One of these insulates each end of a servo motor's stator stack, under the coils; 6,000 a year.
- The stack has nine teeth 5 mm wide, slots between 16.5 and 22 mm radius with 2 mm mouths, and a 31 mm bore.
- Coils are wound over the part onto each tooth. Their inner face lies at 16.8 mm radius, their end turns stand 3 mm high on the part, and the turns must not slip toward the bore.
- Wire must stay 3 mm from the iron at the stack's ends. The drive has a 600 V link.
- Paper slot liners reach out of the slots through the part.
- A 30 mm rotor turns inside it and is inserted through it.
- The housing round it has a 49 mm bore.
- The winding is impregnated with resin and the stack runs at about 100 °C.

The wire's distance from the iron sets the thickness: a 3 mm plate. It repeats the stack's slots and mouths, so the liners pass straight through and the coils lie on nine plastic arms in line with the teeth.

I mould it in flame-retardant PBT with 30% glass, which stays stiff while wire is pulled over it. All openings run one way and the back is flat, so the mould parts at the back and needs no slides. The gate is on the rim.

On each arm stands a guard 3 mm high and about 1 mm thick, with its outer side at 16.7 mm radius. It stops the inner turns just ahead of the 16.8 mm coil face. The end turns stand 3 mm high, and the guard is as high as they are: one of 1.7 mm would let the top 1.3 mm slip over it toward the rotor. The bore is 31.2 mm, slightly behind the iron's, so the plastic can't touch the rotor first. The rim is 46.2 mm across and leaves 1.1 mm outside the slots to join the arms.

The part in CadQuery (millimetres):

```python
"""End cap."""

from math import cos, radians, sin
import cadquery as cq

STATOR_D = 50
SLOTS, STATOR_BORE, SHOE_R, YOKE_R, TOOTH_W, SLOT_MOUTH = 9, 31, 16.5, 22, 5, 2
CAP_T = 3
CAP_D = 46.2
END_TURN = 3
COIL_IN = (16.8, 5.6)


def polar(r, angle, center=(0, 0)):
    return center[0] + r * cos(radians(angle)), center[1] + r * sin(radians(angle))


def arc_slot(r, width, start, sweep, z):
    end, middle = start + sweep, start + sweep / 2
    inner, outer = r - width / 2, r + width / 2
    return (
        cq.Workplane("XY", origin=(0, 0, z))
        .moveTo(*polar(inner, start))
        .threePointArc(polar(inner, middle), polar(inner, end))
        .threePointArc(polar(width / 2, end + 90, polar(r, end)), polar(outer, end))
        .threePointArc(polar(outer, middle), polar(outer, start))
        .threePointArc(polar(width / 2, start - 90, polar(r, start)), polar(inner, start))
        .close()
        .val()
    )


def slot():
    """The slot after the tooth on +x."""
    pitch = 360 / SLOTS
    apex = polar(TOOTH_W / 2 / sin(radians(pitch / 2)), pitch / 2)
    ring = cq.Workplane("XY").circle(YOKE_R).circle(SHOE_R).extrude(CAP_T)
    return (
        cq.Workplane("XY")
        .polyline([apex, polar(STATOR_D, 0, apex), polar(STATOR_D, pitch, apex)])
        .close()
        .extrude(CAP_T)
        .intersect(ring)
        .edges("|Z")
        .fillet(0.5)
    )


def slots():
    """All slots, with their mouths."""
    body = (
        cq.Workplane("XY")
        .polarArray(SHOE_R - 0.5, 180 / SLOTS, 360, SLOTS)
        .rect(2.4, SLOT_MOUTH)
        .extrude(CAP_T)
    )
    one = slot()
    for k in range(SLOTS):
        body = body.union(one.rotate((0, 0, 0), (0, 0, 1), 360 * k / SLOTS))
    return body


bore, top = STATOR_BORE / 2 + 0.1, CAP_T + END_TURN
# a plate with a guard on each shoe, as high as the end turns
part = cq.Workplane("XY").circle(CAP_D / 2).circle(bore).extrude(CAP_T).cut(slots())
for k in range(SLOTS):
    guard = cq.Solid.makeLoft(
        [
            arc_slot((bore + COIL_IN[0]) / 2, width, 360 * k / SLOTS - 6, 12, z)
            for width, z in ((1, CAP_T), (0.9, top))
        ],
        True,
    )
    part = part.union(cq.Workplane(obj=guard))

result = part
```
